A small drone lands on two straight skids, each held in two leg eyes that are 98.8 mm apart, 12 mm long and bored to 8.1 mm, with a level 2.5 mm cross-hole through the middle of each eye. Each skid should support the craft over at least 320 mm, centred on the legs, and must survive 80 N upwards at either end without a lasting bend; it lands on grass and gravel, and 8,000 are needed a year.

The eyes fix the outside at 8 mm, and the shape can be a plain length of tube, sawn and drilled, with no tooling.

At 352 mm long, it runs 127 mm past the middle of each eye. With 80 N at the end, an 8 x 1 mm tube sees 80 x 127 / 34.4 = 295 MPa at the eye. 6061-T6 yields at about 275 MPa and would stay bent. 7075-T6 yields at around 500 MPa, so it springs back, and the wall can stay at 1 mm.

Two 2.5 mm holes go through both walls, 98.8 mm apart, for spring pins that stop the tube from sliding or turning. They lie level, at mid-height, where a tube bent upwards carries almost no stress, so they hardly weaken it.

CAD program (FreeCAD, mm):

```python
"""Skid, drawn upright with one end at z = 0. On the craft it lies along the ground, and the cross-holes, along X, are level."""

import FreeCAD as App
import Part
from FreeCAD import Vector

SKID_L = 352
TUBE_OD = 8
TUBE_WALL = 1
SKID_PIN_D = 2.5
HOOP_Y = 49.4


def make_ring(bore, outside, width):
    """A plain ring or washer, standing on z = 0."""
    ring = Part.makeCylinder(outside / 2, width)
    return ring.cut(Part.makeCylinder(bore / 2, width))


SKID_HOLES = [SKID_L / 2 + y for y in (-HOOP_Y, HOOP_Y)]

skid = make_ring(TUBE_OD - 2 * TUBE_WALL, TUBE_OD, SKID_L)
for z in SKID_HOLES:
    skid = skid.cut(Part.makeCylinder(SKID_PIN_D / 2, TUBE_OD + 1, Vector(-(TUBE_OD + 1) / 2, 0, z), Vector(1, 0, 0)))

result = skid
Part.show(result)
```
